In a paper folder's delivery conveyor, this shaft pulls two elastic flat belts, 20 mm wide and 1.2 mm thick, that run directly on it 41 mm either side of the machine's middle at about 0.15 m/s and load it with an estimated 20 N in all. Measured from that middle, it turns in two flanged bushes of 8 mm bore, whose inner ends lie at 165 mm and outer faces at 181 mm, and it is driven at 222 rpm by a 9.5 mm wide pulley that starts at 182.3 mm on the far side and has an 8 mm bore with two flats 6.16 mm apart. A jam can put 3 N·m on the pulley, which must not work its way off; 1,500 shafts are needed a year.

The belt speed sets the diameter: at 222 rpm a 12 mm shaft with a 1.2 mm belt gives π × 13.2 × 222/60 = 153 mm/s. I use bright free-cutting steel bar, left as drawn between the ends, so only the ends are turned. Zinc plating follows. Under 20 N it sags less than 0.1 mm.

Both ends step down to 7.95 mm at 164.8 mm from the middle, so the shoulders locate the shaft between the bushes with 0.2 mm of play a side. The near end stops flush with its bush.

The far end runs on to 195 mm. Two milled flats, 6.1 mm apart, begin where the pulley does, so they drive it and their shoulder stops it moving inward. A groove for a size 6 retaining ring holds it outside. Even taken as a 6.1 mm round, the flatted part sees 16 × 3,000 / (π × 6.1³) = 67 MPa, and the groove lies beyond the pulley, where no torque passes.

CAD program (CadQuery, mm):

```python
"""Drive shaft."""

import cadquery as cq

SIDES = (-1, 1)
OUTER = 179
PLAY = 0.2
BORE, JOURNAL, FLAT, GROOVE, CLIP = 8, 7.95, 3.05, 6, 0.7  # two flats drive the pulley; the groove takes a DIN 6799 size 6 ring
WHEEL_Y = 182.3
WHEEL_W = 9.5
SHAFT_END = 195
SHAFT_D = 11.96
BUSH_L = 14

PLAIN_END = OUTER + 2
SHOULDER = OUTER - BUSH_L - PLAY

# the journals run through the body, from the plain end to the driven end
journals = (
    cq.Workplane("XY", origin=(0, 0, -PLAIN_END))
    .circle(JOURNAL / 2)
    .extrude(PLAIN_END + SHAFT_END)
    .edges("%CIRCLE")
    .chamfer(0.5)
)

groove = (
    cq.Workplane("XY", origin=(0, 0, WHEEL_Y + WHEEL_W))
    .circle(BORE)
    .circle(GROOVE / 2)
    .extrude(CLIP + 0.1)
)

flats = (
    cq.Workplane("XY", origin=(0, 0, WHEEL_Y))
    .pushPoints([(k * (FLAT + BORE) / 2, 0) for k in SIDES])
    .rect(BORE - FLAT, 2 * BORE)
    .extrude(SHAFT_END - WHEEL_Y)
)

shaft = (
    cq.Workplane("XY")
    .circle(SHAFT_D / 2)
    .extrude(SHOULDER, both=True)
    .edges("%CIRCLE and (<Z or >Z)")
    .chamfer(0.5)
    .union(journals)
    .cut(groove)
    .cut(flats)
)

result = shaft
```
